A small line-following robot for school soldering classes uses its circuit board as its chassis; we need 1,000 a year, shaped like a jet and at most 100 mm wide. From the wheel axis (x forward, y left), the board takes 2.9 mm bracket screws at x = -1 and 31, an M3 skid screw at x = 109, and fin tabs 14 × 3 mm at x = 24, y = ±22.3, while 38 mm wheels rise past it outside y = ±30.4. Beginners solder in a DIP-8 chip, two TO-92 transistors, two electrolytic capacitors, quarter-watt resistors, 5 mm lamps, trimmers, a switch and stranded leads, and two photoresistors must hang 23.8 mm apart at x = 118. A thumb may press with 20 N anywhere on the centreline between axle and skid.

The board has to be circuit and beam at once, so it is 1.6 mm FR4, etched, drilled and routed. The thumb is worst at x = 80, where six resistor holes leave 41.6 mm of width: 423 N mm gives 24 MPa, far below what FR4 bears.

The wheels set the rear deck at 55 mm wide, which leaves 2.9 mm to each. Ahead of them the outline steps out to wings 90 mm across, then tapers to a 42.4 mm nose that ends at x = 126.8, 6 mm past the photoresistors' holes. The notches have a 1.5 mm radius, so a router can cut them.

Screw holes are 3.2 mm. The fin slots are 15 × 3.4 mm, which leaves room for glue. Lead holes run from 0.8 mm for the chip to 1.4 mm for stranded wire. Resistor holes are 10.16 mm apart, so a pupil can bend the leads by hand.

CAD program (CadQuery, mm):

```python
"""Board."""

import cadquery as cq

SIDES = (1, -1)  # left, right
BOARD_T = 1.6
NOSE_X, NOSE_Y, NOSE_R = 126.8, 21.2, 4.5
NECK_X = 84
WING_X, WING_Y, WING_R = 43.5, 46.4, 1.8
TAIL_X, TAIL_Y, TAIL_R = -13.5, 27.5, 6
NOTCH_R = 1.5
M3_CLEAR = 3.2
SKID_X = 109
FIN_Y = 22.3
FIN_T = 3
TAB_X = 24
TAB_L = 14
SLOT_PLAY = 0.4
MOUNT_SCREWS_X = (-1, 31)
RESISTOR_PITCH = 10.16
ROW_X, ROW_PITCH = 85.4, 7
CHIP_X, DIP_PITCH, DIP_ROWS = 69.7, 2.54, 7.62  # DIP-8
TRANSISTOR_PITCH = 3.8
CAPACITOR_PITCH = 2.5
LAMP_PITCH = 3.8
EMITTER_PITCH = 5.1
LDR_PITCH = 6
TRIMMER_LEGS = 2.5
SWITCH_PITCH = 4.7
SWITCH_Y = 1.8
SUPPLY_PITCH = 10.6
MOTOR_PAD_PITCH = 6


def in_line(pitch, count=2):
    return [((k - (count - 1) / 2) * pitch, 0) for k in range(count)]


PINS = {
    "resistor": (0.9, in_line(RESISTOR_PITCH)),
    "chip": (0.8, [(-s * x, s * DIP_ROWS / 2) for s in SIDES for x, _ in in_line(DIP_PITCH, 4)]),
    "transistor": (0.8, in_line(TRANSISTOR_PITCH, 3)),
    "capacitor": (0.8, in_line(CAPACITOR_PITCH)),
    "blue": (0.8, in_line(LAMP_PITCH)),
    "green": (0.8, in_line(LAMP_PITCH)),
    "emitter": (0.8, in_line(EMITTER_PITCH)),
    "ldr": (0.8, in_line(LDR_PITCH)),
    "trimmer": (1.1, [(TRIMMER_LEGS, TRIMMER_LEGS), (-TRIMMER_LEGS, 0), (TRIMMER_LEGS, -TRIMMER_LEGS)]),
    "switch": (1.3, in_line(SWITCH_PITCH, 3)),
    "supply": (1.4, in_line(SUPPLY_PITCH)),
    "motor": (1.4, in_line(MOTOR_PAD_PITCH)),
}


def pair(left, right, kind, x, y, turns=(0, 0)):
    return {left: (kind, x, y, turns[0]), right: (kind, x, -y, turns[1])}


PARTS = {
    **pair("R1", "R2", "resistor", ROW_X, 0.5 * ROW_PITCH),  # hold the transistors off while the chip starts
    **pair("R3", "R4", "resistor", ROW_X, 1.5 * ROW_PITCH),  # sensor dividers
    **pair("R5", "R6", "resistor", ROW_X, 2.5 * ROW_PITCH),  # emitters
    **pair("R7", "R8", "resistor", 70.3, 12),  # transistor bases
    **pair("R9", "R10", "resistor", 57.9, 22.6),  # blue lamps
    "R11": ("resistor", 114.2, 0, 90),  # green lamp
    **pair("R12", "R13", "ldr", 120.8, 11.9, (90, 90)),
    **pair("D1", "D2", "emitter", 109.4, 11.5, (90, 90)),
    **pair("D3", "D4", "blue", 48, 35.6, (-90, 90)),
    "D5": ("green", 120.1, 0, 90),
    **pair("C1", "C2", "capacitor", 99.5, 13.2, (90, -90)),
    **pair("Q1", "Q2", "transistor", 72, 19.3, (0, 180)),
    **pair("RV1", "RV2", "trimmer", 49.8, 15.6),
    **pair("M1", "M2", "motor", 59.3, 29),
    "U1": ("chip", CHIP_X, 0, 0),
    "SW1": ("switch", 55.2, SWITCH_Y, 90),
    "J1": ("supply", 46.6, SWITCH_Y, 90),
}


def pins_of(ref):
    """Where the pins of a part lie on the board."""
    kind, x, y, turn = PARTS[ref]
    place = cq.Location(cq.Vector(x, y, 0), cq.Vector(0, 0, 1), turn)
    return [(place * cq.Location(cq.Vector(*pin))).toTuple()[0][:2] for pin in PINS[kind][1]]


def board_blank():
    """The board without its holes, with the slots for the fins."""
    half = [(NOSE_X, NOSE_Y), (NECK_X, NOSE_Y), (WING_X, WING_Y), (WING_X, TAIL_Y), (TAIL_X, TAIL_Y)]
    blank = cq.Workplane("XY").polyline(half + [(x, -y) for x, y in reversed(half)]).close().extrude(BOARD_T)
    for (x, y), radius in zip(half, (NOSE_R, NOTCH_R, WING_R, NOTCH_R, TAIL_R)):
        left, right = [cq.selectors.NearestToPointSelector((x, s * y, BOARD_T / 2)) for s in SIDES]
        blank = blank.edges(left + right).fillet(radius)
    slots = (
        cq.Workplane("XY")
        .pushPoints([(TAB_X, s * FIN_Y) for s in SIDES])
        .rect(TAB_L + 1, FIN_T + SLOT_PLAY)
        .extrude(BOARD_T)
        .edges("|Z")
        .fillet(0.5)
    )
    return blank.cut(slots)


SCREW_HOLES = [(x, 0) for x in (SKID_X, *MOUNT_SCREWS_X)]

holes = cq.Workplane("XY").pushPoints(SCREW_HOLES).circle(M3_CLEAR / 2)
for ref, (kind, *_) in PARTS.items():
    holes = holes.pushPoints(pins_of(ref)).circle(PINS[kind][0] / 2)

result = board_blank().cut(holes.extrude(BOARD_T))
```
